At each end of a ball-guided slider, 5 mm balls leave the loaded track and must be led round into a return bore. This part is the outer half of that turn. Origin: middle of the turn, on the slider's end face; x outward, y toward the track.

- Track at y 5, return bore at y -5, 6 mm across.
- Inner wall of the turn: a separate half-spool, radius 4.2, height 7.6, with one small gate stub beside its flat back: on top at y 2.5 or, turned over, underneath at y -2.5.
- Slider: recesses 5.2 mm across, 1.8 deep, at z ±6.8, with M3 threads below.
- Fixed rail: wall at y 5.5, with a ball groove of about 2.5 mm radius round y 5. A slot 2 mm wide in the groove's root reaches y 9.4 and leaves room for the wire.
- A 1.2 mm retaining wire runs at y 8.3; its leg lies at x 9.7 and ends at y 2.5.
- At the end stop, the end block is 22 mm from the slider.
- Balls pass at about 115 mm/s, greased. 3,200 a year.

Balls knock at any step in their path, so position and a smooth wall matter most. I mould the part in acetal, which slides well and suits 3,200 a year. Since the inner wall is separate, one core can form the whole 6 mm ball way, and no flash line crosses it. A plain round way would narrow to 5.8 mm where it meets the half-spool's seat, and this lip would catch the core by 0.1 mm above and below. So the way keeps its full 6 mm height from radius 5 in to the seat, and the core draws freely.

Two spigots, 5.05 mm across and 1.5 long, line the way up with track and bore; M3 screws pass through them. A 4.2 mm scoop reaches into the rail's groove, about 0.4 mm clear of it, and lifts the balls out.

The seat for the half-spool has a pocket 0.6 mm deep on each side for the gate stub, so the spool fits either way up. The wire's leg sits in an oval hole, 1.11 mm wide to grip it and 1.4 long to take up scatter in the wire's length. A notch makes room for its bend. The body is 12 mm long and tapers by 1° for release.

The part in CadQuery (millimetres):

```python
"""Turnaround. Turns the balls from the track into the return bore. Its origin is the middle of the turn."""

import cadquery as cq

EDGE_BREAK = 0.3
CLEAR = {3: 3.4, 4: 4.5, 6: 6.6, 8: 9}
BALL_D = 5
LOOP_R = 5
BALL_WAY_D = 6
TURN_L, TURN_H, TURN_WALL, TURN_BOSS_D, TURN_SCREW_Z, TURN_CORNER = 12, 10.6, 1.7, 6.6, 6.8, 6.5
TURN_SPIGOT = (5.05, 1.5)
SCOOP_D, SCOOP_FROM = 4.2, 4
RETURN_R, RETURN_H, RETURN_PLAY = 4.2, 7.6, 0.05
GATE_Y, GATE_ROOM = 2.5, (1.5, 2, 0.6)  # a pocket in the turnaround takes the stub of the return guide's gate, whichever way up it goes in
WIRE_D, WIRE_GAP, WIRE_BEND_R, WIRE_X, WIRE_TIP, WIRE_PRESS = 1.2, 0.2, 2.4, 9.7, 2.5, 0.09  # the ball retainer lies in the raceway's root
WIRE_HOLE_L, WIRE_NOTCH = 1.4, (3.6, 1.4)  # the hole is oval, for the scatter in the wire's length; the notch takes its bend
WIRE_Y = (BALL_D + WIRE_D) / 2 + WIRE_GAP


def span(x, y, z):
    """A box between two limits on each axis."""
    return cq.Workplane("XY", origin=(sum(x) / 2, sum(y) / 2, sum(z) / 2)).box(
        abs(x[1] - x[0]), abs(y[1] - y[0]), abs(z[1] - z[0])
    )


def wire_hole(length=WIRE_TIP + WIRE_Y):
    """Grips one leg of the ball retainer, which stops on its floor."""
    return (
        cq.Workplane("XZ", origin=(WIRE_X, LOOP_R - WIRE_TIP, 0))
        .slot2D(WIRE_HOLE_L, WIRE_D - WIRE_PRESS)
        .extrude(-length)
    )


def return_guide_seat():
    length, width, depth = GATE_ROOM
    half = RETURN_H / 2 + RETURN_PLAY
    seat = cq.Workplane("XY").circle(RETURN_R + RETURN_PLAY).extrude(half, both=True)
    for s in (1, -1):
        seat = seat.union(
            span((0, length), (s * GATE_Y - width / 2, s * GATE_Y + width / 2), (0, s * (half + depth)))
        )
    return seat


back = LOOP_R + BALL_WAY_D / 2 + TURN_WALL
bosses, hole = [(0, TURN_SCREW_Z), (0, -TURN_SCREW_Z)], CLEAR[3] / 2 - 0.1

cap = (
    cq.Workplane("YZ")
    .center((LOOP_R - back) / 2, 0)
    .rect(LOOP_R + back, TURN_H)
    .extrude(TURN_L, taper=1)
)
cap = cap.union(
    cq.Workplane("YZ").slot2D(2 * TURN_SCREW_Z + TURN_BOSS_D, TURN_BOSS_D, 90).extrude(TURN_L, taper=1)
)
corner = (
    cq.Workplane("XY")
    .polyline([(TURN_L - TURN_CORNER, -back), (TURN_L, -back), (TURN_L, TURN_CORNER - back)])
    .close()
    .extrude(TURN_H, both=True)
)
cap = cap.cut(corner)

# scoop that reaches into the raceway
scoop = cq.Solid.makeCone(
    SCOOP_D / 2, SCOOP_D / 2 - 0.1, TURN_L - SCOOP_FROM, cq.Vector(SCOOP_FROM, LOOP_R, 0), cq.Vector(1, 0, 0)
)
cap = cap.union(cq.Workplane(obj=scoop))

cap = cap.cut(cq.Workplane(obj=cq.Solid.makeTorus(LOOP_R, BALL_WAY_D / 2)))
# keeps the way's full height in to the return guide's seat, so that the core draws freely
cap = cap.cut(cq.Workplane("XY").circle(LOOP_R).extrude(BALL_WAY_D / 2, both=True))
cap = cap.cut(return_guide_seat())

spigots = cq.Workplane("YZ").pushPoints(bosses).circle(TURN_SPIGOT[0] / 2).extrude(-TURN_SPIGOT[1])
cap = cap.union(spigots).edges("<X").chamfer(EDGE_BREAK)

cap = cap.cut(cq.Workplane("YZ").pushPoints(bosses).circle(hole).extrude(-TURN_SPIGOT[1]))
for y, z in bosses:
    bore = cq.Solid.makeCone(hole, CLEAR[3] / 2 + 0.05, TURN_L, cq.Vector(0, y, z), cq.Vector(1, 0, 0))
    cap = cap.cut(cq.Workplane(obj=bore))

cap = cap.cut(
    span(
        (TURN_L - WIRE_NOTCH[0], TURN_L),
        (LOOP_R + WIRE_Y - WIRE_BEND_R, LOOP_R + WIRE_Y),
        (-WIRE_NOTCH[1] / 2, WIRE_NOTCH[1] / 2),
    )
)
cap = cap.cut(wire_hole())

result = cap
```
